This plate closes the underside of a small quadcopter and carries the foot of its camera cage; 300 are needed a year. From the frame's centre, with y rearward, four arms run out at 45 degrees and lie on its top face. Each is held from below by M3 screws at radii of 14.14 and 30.5 mm, with 9 mm washers, and a hard landing can press one arm root down with about 580 N. Two upright cage plates, 2.5 mm thick with inner faces 19.3 mm apart, each drop a 6.4 mm long tab through it, centred at y = -51, and pass through it again everywhere forward of y = -59.6; cross screws clamp them inward. M2 screws higher up, whose slots begin at y = 27.3, must stay reachable from below.

The plate has to tie four arms together and give the cage something solid to clamp on. I drew it for routing from 2.5 mm carbon-epoxy sheet, which needs no tooling at 300 a year.

Ears 14 mm wide follow the arms past the outer screws, so each 9 mm washer bears fully. The web between the rear arms stops at y = 26, clear of the M2 screws. Between the arms at each side the outline cuts in, where no screw needs support.

The nose runs to y = -63.3. Its slots are 2.8 mm wide with all 0.3 mm of play on the outer side, so the tongue between them keeps its 19.3 mm whatever the cage sheet measures. The front notches are open, and relieved corners let square tabs seat. Outer edges get a 0.7 mm chamfer. The landing load decides the sheet. Taken as a beam between opposite outer screws, 61 mm apart, the plate bends at the loaded root screw with 580 × 16.4 × 44.6 / 61 = about 6950 N mm. Over 28 mm of net width that makes 6 × 6950 / (28 × 2.5²) = about 240 MPa, and phenolic laminate, though cheaper, breaks at some 100 to 150 MPa. So the sheet is 0/90 carbon-epoxy with at least 600 MPa in bending along either set of fibres, 2.5 times that stress. It is cut with the fibres in line with the arms, at 45 degrees to the plate's centre line: on its diagonal such a sheet can break below 240 MPa. Its dust harms the lungs and conducts, so it is routed wet or under suction.

The part in CadQuery (millimetres):

```python
"""Bottom plate."""

from math import cos, radians, sin, sqrt
import cadquery as cq

PLATE_T = 2.5  # 0/90 carbon-epoxy sheet, its fibres in line with the arms
CAGE_T = 2.5
PLATE_CHAMFER = 0.7
PLAY = 0.2  # between routed edges, at the tab ends
SHEET_PLAY = 0.3  # outside a tab, whose sheet varies by 0.1
M3_CLEAR = 3.2
ARM_ANGLES = (45, 135, 225, 315)
MINI_STACK = 20  # side of the square on which the four inner arm screws lie
POST_R = 30.5  # outer arm screws, from the centre
NUT_R = MINI_STACK / sqrt(2)
EAR_HALF, EAR_CORNER, EAR_TIP = 7, 34.5, 37.5
EAR_CORNER_R, EAR_TIP_R = 1.5, 5
WAIST_R = 8
CROTCH, CROTCH_R = 12.5, 4  # bottom plate, between two arms
WEB_Y = 26  # bottom plate, between the rear arms: ends ahead of the M2 screws
FLANK_HALF, FLANK_R = 19.6, 5  # where the nose leaves the ears
CHIN, CHIN_R = (16.7, -63.3), 6  # front corner of the bottom plate
CAGE_STANDOFF_L = 19
CAGE_PINCH = 0.3
CAGE_GAP = CAGE_STANDOFF_L + CAGE_PINCH  # the tongues' width: takes a 19 mm micro camera
CAGE_SLOT_W = CAGE_T + SHEET_PLAY
CAGE_SLOT_X = (CAGE_GAP + CAGE_SLOT_W) / 2
TAB_L = 6.4
BOTTOM_TAB_Y, BOTTOM_NOTCH_Y = -51, -59.6
RELIEF_R = 0.75


def on_arm(along, across, angle):
    """A point given along and across the arm at that angle."""
    a = radians(angle)
    return along * cos(a) - across * sin(a), along * sin(a) + across * cos(a)


def both_sides(*points):
    return [(side * x, y) for x, y in points for side in (1, -1)]


POSTS = [on_arm(POST_R, 0, a) for a in ARM_ANGLES]
NUTS = [on_arm(NUT_R, 0, a) for a in ARM_ANGLES]


def rounded(corners):
    """A plate with a polygonal outline through corners x, y, radius."""
    body = cq.Workplane("XY").polyline([c[:2] for c in corners]).close().extrude(PLATE_T)
    for x, y, r in corners:
        body = body.edges(cq.selectors.NearestToPointSelector((x, y, PLATE_T / 2))).fillet(r)
    return body


def mirrored(half):
    """The corners of a whole outline, from those on its +x side, front to rear."""
    return half + [(-x, y, r) for x, y, r in reversed(half)]


def ear(angle):
    """The corners of the blunt point that covers an arm, anticlockwise."""
    return [(*on_arm(EAR_CORNER, -EAR_HALF, angle), EAR_CORNER_R), (*on_arm(EAR_TIP, 0, angle), EAR_TIP_R), (*on_arm(EAR_CORNER, EAR_HALF, angle), EAR_CORNER_R)]


def bottom_blank():
    front, rear = ear(-45), ear(45)
    flank = (FLANK_HALF, front[0][1], FLANK_R)
    back = (WEB_Y - EAR_HALF * sqrt(2), WEB_Y, WAIST_R)
    return rounded(mirrored([(*CHIN, CHIN_R), flank, *front[1:], (CROTCH, 0, CROTCH_R), *rear, back]))


def cage_slots(tab_y, notch_y, edge_y):
    """For each cage plate a slot and a notch open to the front edge, with relieved corners."""
    width, length = CAGE_SLOT_W, TAB_L + PLAY
    notch_end = notch_y + PLAY / 2
    notch_l = notch_end - edge_y + CAGE_T
    reliefs = (tab_y - length / 2 + RELIEF_R, tab_y + length / 2 - RELIEF_R, notch_end - RELIEF_R)
    return (
        cq.Workplane("XY")
        .pushPoints(both_sides((CAGE_SLOT_X, tab_y)))
        .rect(width, length)
        .extrude(PLATE_T)
        .pushPoints(both_sides((CAGE_SLOT_X, notch_end - notch_l / 2)))
        .rect(width, notch_l)
        .extrude(PLATE_T)
        .pushPoints(both_sides(*[(CAGE_SLOT_X, y) for y in reliefs]))
        .slot2D(width + 2 * RELIEF_R, 2 * RELIEF_R)
        .extrude(PLATE_T)
    )


result = (
    bottom_blank()
    .faces("|Z")
    .edges()
    .chamfer(PLATE_CHAMFER)
    .cut(cage_slots(BOTTOM_TAB_Y, BOTTOM_NOTCH_Y, CHIN[1]))
    .faces(">Z")
    .workplane(origin=(0, 0, 0))
    .pushPoints(POSTS + NUTS)
    .hole(M3_CLEAR)
)
```
